Soldered motor leads sit in a small aluminium box whose open side is a flat, upright rim, 69 mm wide and 78 mm high with square corners; design the cover that keeps fingers and dirt away from them. The rim is 2.5 mm wide at both sides and at the bottom and 8 mm at the top, and has an M2.5 thread, 7 mm deep, in each corner, 3.8 mm in from both edges. The cover carries no load and stays in room air, but people grip the box when they lift the drive off, so nothing may stand proud of it, and it must come away easily when a lead needs repair; we build 40 a year.

A flat plate is enough, since the cover carries no load and the rim is flat. It is laser cut from 5052 sheet, which needs no tooling for 40 a year, and anodised black. Its outline of 69 x 78 mm follows the box, so no edge sticks out to catch a hand.

The four M2.5 screws are countersunk to lie flush. Their countersinks are 1.35 mm deep, so the sheet is 1.9 mm thick and keeps 0.55 mm of straight hole under each head; a 1.2 mm sheet would be cut right through. Screws 8 mm long then reach 6.1 mm into the 7 mm threads.

A flush plate gives nothing to pull on, so one side has a nick 3 mm wide for a screwdriver's tip. It is 1.5 mm deep over a rim of 2.5 mm, which leaves 1 mm of contact, and the box stays covered.

CAD program (CadQuery, mm):

```python
"""Box lid. The face on the rim is x = 0 and z points up; the origin lies 31 mm in from the nicked side and 31 mm above the bottom edge."""

import cadquery as cq

CLEAR = {2: 2.4, 2.5: 2.9, 3: 3.4, 4: 4.5, 5: 5.5}
SUNK_HEAD = 2.24
SHEET_T = 1.9
BOX_FRONT = 31
BOX_BACK = 38
BOX_DOWN = 31
BOX_UP = 47
LID_SCREW_IN = 3.8
LID_NICK, LID_NICK_Z = (1.5, 3), 30
LID_SCREWS = [(y, z) for y in (LID_SCREW_IN - BOX_FRONT, BOX_BACK - LID_SCREW_IN) for z in (LID_SCREW_IN - BOX_DOWN, BOX_UP - LID_SCREW_IN)]


lid = (
    cq.Workplane("YZ")
    .moveTo(-BOX_FRONT, -BOX_DOWN)
    .rect(BOX_FRONT + BOX_BACK, BOX_DOWN + BOX_UP, centered=False)
    .extrude(SHEET_T)
    .copyWorkplane(cq.Workplane("YZ", origin=(SHEET_T, 0, 0)))
    .pushPoints(LID_SCREWS)
    .cskHole(CLEAR[2.5], SUNK_HEAD * 2.5, 90)
)

# Nick to lift it by
nick = (
    cq.Workplane("XY")
    .box(SHEET_T, *LID_NICK, centered=(False, False, True))
    .translate((0, -BOX_FRONT, LID_NICK_Z))
)
lid = lid.cut(nick)

result = lid
```
